- **What it does:** closes the rear of a servo motor, carries the rear bearing and houses the angle sensor and wiring.
- **Datum:** seam with the housing; plus is rearward. Seen from the rear, 0° is to the right and angles run anticlockwise.
- **Housing:** bore 80 mm, M4 threads at (±37, ±24), 91.3 mm across flats.
- **Bearing:** 40 × 12 mm, from −8 to +4, free to slide; a 39 mm wave spring behind it needs 3.5 mm. Radial load 188 N.
- **Resolver:** 37 × 16 mm, from 10.5 to 26.5, turned for zeroing, then held by a spring plate on three M3 on a 47 mm circle, lifted 0.4 mm. Its socket sits at 220° on an arm that crosses the hub from +18.5 up.
- **Winding sockets:** 7.6 × 18 mm at 0° and 5.6 × 9 mm at 255°, both 29.5 mm from the axis, rising to +4.6. The winding's resin ends at −7 and leaves a 49 mm bore for the hub.
- **Cable receptacles on top:** centres at +17.5, 14.7 mm either side; M3 × 8 screws on a 19.8 mm square, 2.9 mm taken by base and gasket; plugs need a 20 mm hole.
- **Cover:** face at +34.3, four M4 on a 92 mm circle.
- **Earth lead:** M4 ring lug.
- **Sealing:** dust and splashes; 77 × 1.5 mm O-ring on the pilot, bonded washers (7 × 1 mm) under the case screws, thread sealant on the receptacle screws. 4,000 a year.

One A380 die casting combines the chamber, hub, lugs and bosses, which would take long to mill from solid at this volume. The seats are then turned about the pilot's axis.

Bearing and resolver share one hub, parted by a 3 mm web: the spring pushes on one side, the resolver rests on the other. The bearing seat is 40.02 mm, so the ring can slide. The three lugs stop at 26.1 mm, so the resolver stands 0.4 mm above them and the plate presses on it.

At the mouth the side walls are 3.2 mm, but the roof is 5.2 mm, because the receptacle screws reach 5.1 mm into it. Windows of 10 × 20.4 and 9 × 12 mm let the winding's sockets through the floor. The case screws sit on raised pads inside the chamber. Their holes lie outside the O-ring, so bonded washers seal them under the heads; the receptacle screws' holes run through the roof, so sealant closes their threads. The earth lug has its own boss, milled bare. The outline is eight-sided, and the pilot carries an O-ring groove.

CAD program (CadQuery, mm):

```python
"""Rear shield. z = 0 is the seam, z points rearward and y up.

REAR_SEAM and the values named _X are counted from the motor's mounting face, negative toward the rear.
"""

import math
import cadquery as cq

FRAME = 91.3  # across the flats
LENGTH = 160
FLANGE_T = 11
HOUSING_L = 110
REAR_FLAT, REAR_EDGE_R = 54.4, 1.5  # flats of the eight-sided rear end
REAR_SEAM = -FLANGE_T - HOUSING_L
STOCK = 0.5  # on cast faces that are machined
LEAD = 0.5  # lead-in chamfers
PILOT_PLAY = 0.07
TAP_DRILL = {3: 2.5, 4: 3.3, 5: 4.2}
PITCH = {3: 0.5, 4: 0.7, 5: 0.8}
CLEAR = {3: 3.4, 4: 4.5}
DRILL_POINT = 140
REAR_BORE_D = 80
PILOT_L, PILOT_WALL = 5, 3.3
GROOVE_W = 2
GROOVE_DEPTH = 1.2
GROOVE_FROM = 1.3
REAR_SCREW_AT = (37, 24)
REAR_BEARING, REAR_BEARING_X, FLOAT_PLAY = (17, 40, 12), -113, 0.02  # 6203
LUG_D = 8
WAVE_ROOM = 3.5
SENSOR_ANGLE = 255
HEADER_R = 29.5
COVER_T, COVER_PCD, COVER_BOSS_D, COVER_THREAD_L = 3.5, 92, 7.5, 9.5
GASKET_GAP = 1.2
SHIELD_L = LENGTH + REAR_SEAM - COVER_T - GASKET_GAP
SHIELD_WALL, SHIELD_ROOF, SHIELD_FLOOR, SHIELD_DRAFT = 3.2, 5.2, 4, 1.7
HUB_D, HUB_TOP, WEB_T, WEB_HOLE_D = 46.5, 18, 3, 26
BOSS_Z = REAR_SEAM - REAR_BEARING_X - LEAD
WEB_Z = REAR_SEAM - REAR_BEARING_X + REAR_BEARING[2] + WAVE_ROOM
RESOLVER_D = 37
RESOLVER_L = 16
RESOLVER_PLAY = 0.02
RESOLVER_Z = WEB_Z + WEB_T
CLAMP_PCD = 47
CLAMP_LUG_D = 7
CLAMP_ANGLE = 60
CLAMP_THREAD_L = 8.5
CLAMP_NIP = 0.4
WINDOW_R, WINDOWS = HEADER_R + 0.3, ((0, (10, 20.4)), (SENSOR_ANGLE, (9, 12)))  # angle and size, for the two headers
EARTH_R = 33
EARTH_ANGLE = 285
EARTH_Z = 15
EARTH_THREAD_L = 10.5
PORT_X, PORT_Y = -138.5, 14.7
PORT_Z = REAR_SEAM - PORT_X
PORT_HOLE_D = 20
BASE_SCREWS = 19.8


def polar(r, angle):
    return r * math.cos(math.radians(angle)), r * math.sin(math.radians(angle))


def slope(angle):
    return math.tan(math.radians(angle))


def four(x, y):
    return [(x, y), (-x, y), (-x, -y), (x, -y)]


def mirrored(half, axis):
    """The corners of a half, followed by their images with x (axis 0) or y (axis 1) turned round."""
    return half + [tuple(-v if k == axis else v for k, v in enumerate(p)) for p in reversed(half)]


def outline(points):
    """A sketch through corners (x, y), or (x, y, radius) where the corner is rounded."""
    sketch = cq.Sketch().polygon([p[:2] for p in [*points, points[0]]])
    for x, y, radius in (p for p in points if len(p) == 3):
        sketch = sketch.reset().vertices(cq.selectors.NearestToPointSelector((x, y, 0))).fillet(radius)
    return sketch.reset()


def turned(*points):
    """Half a section (r, z), revolved about z."""
    return cq.Workplane("XZ").placeSketch(outline(points)).revolve(360, (0, 0, 0), (0, 1, 0))


def drafted(bottom, top, z0, z1):
    """A drafted solid from one outline at z0 to another at z1."""
    return cq.Workplane(origin=(0, 0, z0)).placeSketch(bottom, top.moved(cq.Location((0, 0, z1 - z0)))).loft(ruled=True)


def placed(body, points, z):
    """Copies of a body at the points (x, y), at height z."""
    shape = body.val()
    return cq.Workplane(origin=(0, 0, z)).pushPoints(points).eachpoint(lambda loc: shape.moved(loc), True)


def tapped(size, thread_l):
    """The room of a blind tapped hole, from z = 0 down; the drill goes three pitches further."""
    r, depth = TAP_DRILL[size] / 2, thread_l + 3 * PITCH[size]
    return turned((0, 0), (size / 2, 0), (size / 2, -thread_l), (r, -thread_l), (r, -depth), (0, -depth - r / slope(DRILL_POINT / 2)))


def pilot_profile(bore_d):
    """A pilot with its O-ring groove, as (r, distance from the seam)."""
    r, root = (bore_d - PILOT_PLAY) / 2, bore_d / 2 - GROOVE_DEPTH
    return [(r, 0), (r, GROOVE_FROM), (root, GROOVE_FROM), (root, GROOVE_FROM + GROOVE_W), (r, GROOVE_FROM + GROOVE_W), (r, PILOT_L - LEAD), (r - LEAD, PILOT_L)]


def octagon(inset=0.0, roof=None, radius=REAR_EDGE_R):
    """Corners of the rear end's outline, moved in by inset, the top by roof."""
    side, top = FRAME / 2 - inset, FRAME / 2 - (roof or inset)
    cut = (FRAME + REAR_FLAT) / 2 - inset * math.sqrt(2)
    return mirrored([(cut - side, -side, radius), (side, side - cut, radius), (side, cut - side, radius), (cut - top, top, radius)], 0)


def chamber_outline(boss_d, radius, inset=0.0):
    """The feedback chamber, passing inside the four cover screws; inset moves the whole outline in."""
    return (
        outline([p[:2] for p in octagon(SHIELD_WALL + inset, SHIELD_ROOF + inset)])
        .parray(COVER_PCD / 2, 45, 360, 4)
        .circle(boss_d / 2 + inset, mode="s")
        .reset()
        .clean()
        .vertices()
        .fillet(radius - inset)
        .reset()
    )


def window_outline(width, height, radius, grow=0.0):
    """A rounded rectangle, moved out by grow."""
    return cq.Sketch().rect(width + 2 * grow, height + 2 * grow).vertices().fillet(radius + grow).reset()


CLAMP_Z = RESOLVER_Z + RESOLVER_L - CLAMP_NIP
REAR_SEAT_D = REAR_BEARING[1] + FLOAT_PLAY
SCREW_PAD_Z = SHIELD_FLOOR + 2.5  # seats of the rear case screws
CLAMPS = [polar(CLAMP_PCD / 2, CLAMP_ANGLE + k * 120) for k in range(3)]
EARTH = [polar(EARTH_R, EARTH_ANGLE)]
COVER_SCREWS = four(*polar(COVER_PCD / 2, 45))


def cast_boss(d, height, grow):
    """A drafted boss with its root radius, standing on z = 0."""
    root = d / 2 + height * grow
    return turned((0, -1), (root + 1.5, -1), (root + 1.5, 0), (root, 0, 1), (d / 2, height), (0, height))


def shield_casting():
    """The rear shield as it leaves the die; z = 0 is the seam with the housing."""
    mouth, grow = SHIELD_L + STOCK, slope(SHIELD_DRAFT)
    draft = (mouth + STOCK) * slope(0.85)
    part = drafted(
        outline(octagon(draft - 0.8, radius=REAR_EDGE_R + 0.8 - draft)),
        outline(octagon(-0.8, radius=REAR_EDGE_R + 0.8)),
        -STOCK,
        mouth,
    )
    # Feedback chamber
    chamber = drafted(
        chamber_outline(COVER_BOSS_D, 2.5, (mouth - SHIELD_FLOOR) * grow),
        chamber_outline(COVER_BOSS_D, 2.5),
        SHIELD_FLOOR,
        mouth,
    )
    part = part.cut(chamber.faces("<Z").edges().fillet(1))
    # Pilot and bearing boss
    ring, boss = REAR_BORE_D / 2, HUB_D / 2
    part = part.union(turned((0, BOSS_Z - STOCK), (boss, BOSS_Z - STOCK), (boss + 0.4, -STOCK, 0.8), (ring - PILOT_WALL - 0.4, -STOCK, 0.8), (ring - PILOT_WALL, -PILOT_L), (ring + 0.3, -PILOT_L),
                             (ring + 0.6, -STOCK, 0.8), (ring + 2, -STOCK), (ring + 2, 1), (0, 1)))
    # Resolver hub, its three lugs and the earth boss
    part = part.union(turned((0, 1), (boss + 2, 1), (boss + 2, SHIELD_FLOOR), (boss + 0.2, SHIELD_FLOOR, 0.8), (boss - 0.5, HUB_TOP), (0, HUB_TOP)))
    lug_h = CLAMP_Z + STOCK - SHIELD_FLOOR
    part = part.union(placed(cast_boss(CLAMP_LUG_D, lug_h, grow), CLAMPS, SHIELD_FLOOR))
    part = part.union(placed(cast_boss(LUG_D, EARTH_Z + STOCK - SHIELD_FLOOR, 1.5 * grow), EARTH, SHIELD_FLOOR))
    pad_h = SCREW_PAD_Z - SHIELD_FLOOR + 1
    part = part.union(placed(turned((0, 0), (4.9, 0), (4.5, pad_h), (0, pad_h)), four(*REAR_SCREW_AT), SHIELD_FLOOR - 1))
    # Cored seats, from both sides of the web
    part = part.cut(turned((0, BOSS_Z - 1), (REAR_SEAT_D / 2 - 0.22, BOSS_Z - 1), (REAR_SEAT_D / 2 - 0.95, WEB_Z - STOCK, 0.8), (WEB_HOLE_D / 2 - 0.7, WEB_Z - STOCK),
                           (WEB_HOLE_D / 2 - 0.3, RESOLVER_Z + STOCK), (RESOLVER_D / 2 - 0.7, RESOLVER_Z + STOCK, 0.8), (RESOLVER_D / 2 - 0.25, HUB_TOP), (0, HUB_TOP)))
    # Cored leads for the cover screws
    part = part.cut(placed(turned((0, -8), (1, -8), (1.4, 0), (0, 0)), COVER_SCREWS, mouth))
    # Windows for the two headers
    top = SHIELD_FLOOR + 0.5
    for angle, size in WINDOWS:
        window = drafted(window_outline(*size, 1.5), window_outline(*size, 1.5, (top + STOCK) * slope(4.5)), -STOCK, top)
        part = part.cut(window.translate((WINDOW_R, 0, 0)).rotate((0, 0, 0), (0, 0, 1), angle))
    return part


out, seat, resolver = FRAME, REAR_SEAT_D / 2, (RESOLVER_D + RESOLVER_PLAY) / 2
part = shield_casting()
# Outside, flush with the housing, and the cover's face
part = part.intersect(cq.Workplane(origin=(0, 0, BOSS_Z)).placeSketch(outline(octagon())).extrude(SHIELD_L - BOSS_Z))
# Seam face and pilot
pilot = [(r, -z) for r, z in pilot_profile(REAR_BORE_D)]
part = part.cut(turned((out, 0), *pilot, (pilot[-1][0], BOSS_Z), (out, BOSS_Z)))
# Bearing seat, web and resolver seat
part = part.cut(turned((0, BOSS_Z), (seat + LEAD, BOSS_Z), (seat, BOSS_Z + LEAD), (seat, WEB_Z), (WEB_HOLE_D / 2, WEB_Z), (WEB_HOLE_D / 2, RESOLVER_Z), (resolver, RESOLVER_Z),
                       (resolver, HUB_TOP - LEAD), (resolver + LEAD, HUB_TOP), (0, HUB_TOP)))
part = part.cut(cq.Workplane(origin=(0, 0, CLAMP_Z)).pushPoints(CLAMPS).circle(CLAMP_LUG_D / 2 + 1).extrude(2))
part = part.cut(placed(tapped(3, CLAMP_THREAD_L), CLAMPS, CLAMP_Z))
part = part.cut(cq.Workplane(origin=(0, 0, EARTH_Z)).pushPoints(EARTH).circle(LUG_D / 2 + 1).extrude(2))
part = part.cut(placed(tapped(4, EARTH_THREAD_L), EARTH, EARTH_Z))
part = part.cut(placed(tapped(4, COVER_THREAD_L), COVER_SCREWS, SHIELD_L))
part = part.cut(cq.Workplane(origin=(0, 0, SCREW_PAD_Z)).pushPoints(four(*REAR_SCREW_AT)).circle(CLEAR[4] / 2).extrude(-SCREW_PAD_Z - 1))
# Ways for the leads and M3 holes under both receptacles
ports = [(PORT_Y, PORT_Z), (-PORT_Y, PORT_Z)]
base_screws = [(x + dx, z + dz) for x, z in ports for dx, dz in four(BASE_SCREWS / 2, BASE_SCREWS / 2)]
for points, d in ((ports, PORT_HOLE_D), (base_screws, 3)):
    part = part.cut(cq.Workplane("XZ", origin=(0, FRAME / 2, 0)).pushPoints(points).circle(d / 2).extrude(SHIELD_ROOF + 2.5))

result = part
```
